Design the piece that joins a robot's thumb to its palm and carries both its axes.

Origin: on the swing axis z, at the top face of the wheel that turns you; x is the thumb's heading. That wheel drives you by a 2 mm dowel, 4.4 mm out at -149 degrees. A 2.97 mm shaft runs through both, fixed in you. A bearing arm starts at z = 13.1.

The bend axis passes through (10.1, -5.7, 17.6) along (-0.15, -0.95, 0.27). Along it from that point, a wheel that you hold still fills -1 to 2 mm, and the thumb's cheeks stand at -2.9 and 3.8. From 2.7 mm off the axis toward (0.48, -0.31, -0.82), where its teeth are, the wheel is wider and fills -2 to 2 mm. The wheel has a 2.97 mm pin and a 2 mm dowel 4.6 mm from it along (-0.87, 0, -0.5), away from the thumb.

You are also the open stop: against a palm face 6.3 mm from the swing axis, normal at -139 degrees, when you turn by -20 degrees, and against a thumb face 9.6 mm from the bend axis, toward (0.48, -0.31, -0.82).

Load: 40 N, 58.5 mm from the bend axis, a million times. 500 a year, greased.

The cheeks leave 6.7 mm, and the wheel takes 3 of it. So the yoke ends in a fork 6.5 mm wide, with legs of 1.8 and 1.7 mm that hold pin and dowel on both sides of the wheel.

Beside the dowel, the fillet at the foot of the 1.8 mm leg runs up to 0.4 mm into the wider part of the wheel, so the fork does not seat on a plain step. I ask the wheel's designer to cut the step back there before the two are made, from 2.7 to 3.3 mm off the axis, 1 mm deep, starting 3.3 mm from the pin's centre toward the dowel and running out at the wheel's edge. That leaves about 0.1 mm beside the fillet, as along the rest of the leg. The leg keeps its radius of 1.6 mm: one that clears the plain step would be under 0.5 mm, too sharp for legs loaded like these.

The load is 40 N × 58.5 mm = 2.3 N m. I estimate 380 MPa in the legs, still to be tested. The legs cannot grow, and aluminium would not last a million such loads. I mill the yoke from 42CrMo4 bar, bought quenched and tempered, so nothing warps after machining, and blacken it.

The hub is 13 mm high and leaves 0.1 mm under the bearing arm. Its bore is 3.00 mm for 10 mm, where the shaft slides, and 2.95 mm for the last 3 mm, where it is pressed.

An arm 5.2 mm high on the hub takes the wheel's dowel. Its rounded heel meets the palm's face, and a second heel on the fork meets the thumb's, so both heels are steel and need no extra parts.

The part in FreeCAD (millimetres):

```python
"""Thumb yoke."""

import math
import FreeCAD as App
import Part
from FreeCAD import Vector

X, Y, Z = Vector(1, 0, 0), Vector(0, 1, 0), Vector(0, 0, 1)

SWING_RANGE = (-20, 40)
PIVOT = 3
PIN = 2
PLAY = 0.03
LEAD_IN = 0.3
PRESS = 0.02
PIN_SEAT = PIN - PRESS


def centres(module, worm_d, teeth, shift=0):
    """From the worm's axis to the wheel's: worm_d is the worm's pitch diameter, teeth are of the whole wheel, shift is of the wheel's profile, in modules."""
    return (worm_d + module * teeth) / 2 + shift * module


SWING_CENTRES = centres(0.5, 7.2, 32)
BEND_CENTRES = centres(0.6, 7.2, 30, 1 / 3)
WHEEL_WIDE = 4
WORM_TAIL = 7
BARREL_WALL = 5.3
THUMB_JOINT = (-56.5, -44, 59)
THUMB_HEADING, THUMB_RISE, THUMB_ROLL = 49, 30, 18
THUMB_MOTOR_Y = 2
BEND_FLOOR = 3.2
BEND_AT = (THUMB_MOTOR_Y - BEND_CENTRES, -43.5)  # the bending axis
THUMB_CRANK = 4.4
FORK_X, FORK_EYE, FORK_DEEP, FORK_ROOT, FORK_BEVEL = (-2.8, -1, WHEEL_WIDE / 2, 3.7), 2.6, 6.7, -4.6, (5.5, 0.5)  # the yoke's two legs; last, where the bevel on the leg at x = 3.7 starts below the axis, and its slope
BEND_KEY = (0, -4.6)
BEND_SEAT = PIVOT - PLAY - PRESS / 2
SWING_AT = (-15, -10)
SWING_Z = 26.5
YOKE_TOP = 41.5
YOKE_ARM = 5.2
YOKE_HEEL = (6.2, 1.6)
SWING_PIN_ANGLE = -90 - THUMB_HEADING - sum(SWING_RANGE) / 2  # from the thumb's heading: it faces the worm in the middle of the swing


def outline(corners):
    """A face through corners (u, v)."""
    points = [Vector(u, v, 0) for u, v in corners]
    return Part.Face(Part.makePolygon(points + points[:1]))


def belt(circles):
    """A face whose edge runs anticlockwise round circles (u, v, radius). A negative radius is a hollow, none a corner."""
    circles = [(*c, 0)[:3] for c in circles]
    lines = []
    for a, b in zip(circles, circles[1:] + circles[:1]):
        way = math.atan2(b[1] - a[1], b[0] - a[0]) - math.acos((a[2] - b[2]) / math.dist(a[:2], b[:2]))
        lines.append((way, *(Vector(c[0] + c[2] * math.cos(way), c[1] + c[2] * math.sin(way), 0) for c in (a, b))))
    edges = []
    for (u, v, r), come, go in zip(circles, lines[-1:] + lines[:-1], lines):
        if r:
            way = come[0] + math.copysign(math.copysign(1, r) * (go[0] - come[0]) % math.tau, r) / 2
            edges.append(Part.Arc(come[2], Vector(u + r * math.cos(way), v + r * math.sin(way), 0), go[1]).toShape())
        edges.append(Part.LineSegment(go[1], go[2]).toShape())
    return Part.Face(Part.Wire(edges))


def prism(face, axis, start, end):
    """That face drawn out along an axis. Its u and v are y and z along "x", x and z along "y", x and y along "z"."""
    turn, way = {"x": (App.Rotation(Vector(1, 1, 1), 120), X), "y": (App.Rotation(X, 90), Y), "z": (App.Rotation(), Z)}[axis]
    face.Placement = App.Placement(way * start, turn)
    return face.extrude(way * (end - start))


def block(x, y, z):
    """A box between two values along each axis."""
    return Part.makeBox(x[1] - x[0], y[1] - y[0], z[1] - z[0], Vector(x[0], y[0], z[0]))


def polar(radius, degrees):
    a = math.radians(degrees)
    return (radius * math.cos(a), radius * math.sin(a))


def bore(at, along, d, depth, sink=0):
    """A drilled hole. sink is the diameter of its 90 degree lead-in."""
    start = [(0, -0.5), (sink / 2, -0.5), (sink / 2, 0), (d / 2, (sink - d) / 2)] if sink else [(0, -0.5), (d / 2, -0.5)]
    end = [(d / 2, depth), (0, depth + 0.18 * d)]
    points = [Vector(r, 0, z) for r, z in start + end]
    hole = Part.Face(Part.makePolygon(points + points[:1])).revolve(Vector(0, 0, 0), Z, 360)
    return hole.transformed(App.Placement(Vector(*at), App.Rotation(Z, along)).toMatrix())


THUMB = App.Placement(Vector(*THUMB_JOINT), App.Rotation(Z, THUMB_HEADING + 90) * App.Rotation(X, THUMB_RISE - 90) * App.Rotation(Z, -THUMB_ROLL))
YOKE = App.Placement(Vector(*SWING_AT, 0), App.Rotation(Z, THUMB_HEADING + 180))
HUB = (THUMB.inverse() * YOKE).toMatrix()
SWING_PIN = polar(THUMB_CRANK, SWING_PIN_ANGLE)
YOKE_FOOT = SWING_Z + WHEEL_WIDE / 2


def yoke_bores():
    """The two pivots are reamed under size where their pins are pressed in; the fork's two legs are reamed in line."""
    mouth, key = PIVOT + 2 * LEAD_IN, (BEND_AT[0] + BEND_KEY[0], BEND_AT[1] + BEND_KEY[1])
    hub = [bore((0, 0, YOKE_FOOT), Z, PIVOT, YOKE_TOP - YOKE_FOOT - 3, sink=mouth),
           bore((0, 0, YOKE_FOOT), Z, PIVOT - PLAY - PRESS, YOKE_TOP - YOKE_FOOT + 1.2),
           bore((*SWING_PIN, YOKE_FOOT), Z, PIN_SEAT, YOKE_ARM + 1.2, sink=PIN + 2 * LEAD_IN)]
    fork = [bore((FORK_X[3], *p), Vector(-1, 0, 0), d, FORK_X[3] - FORK_X[0] + 1.2, sink=d + 2 * LEAD_IN) for p, d in ((BEND_AT, BEND_SEAT), (key, PIN))]
    return [b.transformed(HUB) for b in hub] + fork


def yoke_blank():
    """A slanted hub on the swing shaft, and a fork that holds the bend pin on both sides of its fixed wheel.
    It is drawn in the thumb's frame, not the brief's: origin in the middle of the thumb's tip joint, x along the bend axis, y toward the nail, z along the thumb.
    HUB leads from there to the swing axis, where the brief's z = 0 lies at YOKE_FOOT.
    With the thumb open, the heel of the hub's arm meets the palm's face, and the fork's heel meets the thumb's."""
    (y, z), (reach, r), (outer, left, right, near), (below, slope) = BEND_AT, YOKE_HEEL, FORK_X, FORK_BEVEL
    open_at = 180 - math.degrees(math.asin((SWING_CENTRES - BARREL_WALL - r) / reach))
    heel, shoulder = polar(reach, open_at - SWING_RANGE[0] - THUMB_HEADING - 180), z - WORM_TAIL - 0.4
    # The last hollow is the fillet at the legs' feet: the wheel's step has to be relieved round it.
    side = belt([(y, z, FORK_EYE), (y, z + BEND_KEY[1], FORK_EYE), (y + 0.3, z - 9.9), (y + 6.5, z - 14.5), (y + 7.7, z - 11.1), (THUMB_MOTOR_Y - BEND_FLOOR - 1.2, z - 6.1, 1.2), (y + 4.2, z - 3.2, -1.6)])
    fork = prism(side, "x", FORK_ROOT, near)
    front = [(outer, z + 5), (outer, shoulder), (FORK_ROOT - 1, shoulder), (FORK_ROOT - 1, z - 15.5), (near - 10 * slope, z - below - 10), (near + slope, z - below + 1), (near + slope, z + 5)]
    fork = fork.common(prism(outline(front), "y", -20, 5))
    fork = fork.cut(block((left, right), (-20, 5), (z - FORK_DEEP, z + 5)))
    hub = prism(belt([(0, 0, 2.9), (-1, -3.2, 1.9), (1.6, -3.6, 1.7)]), "z", YOKE_FOOT, YOKE_TOP)
    arm = prism(belt([(0, 0, 2.9), (*SWING_PIN, 1.75), (*heel, r)]), "z", YOKE_FOOT, YOKE_FOOT + YOKE_ARM)
    blank = fork.fuse(hub.transformed(HUB)).removeSplitter()
    return blank.fuse(arm.transformed(HUB)).removeSplitter()


part = yoke_blank()
for hole in yoke_bores():
    part = part.cut(hole)

result = part.removeSplitter()
Part.show(result)
```
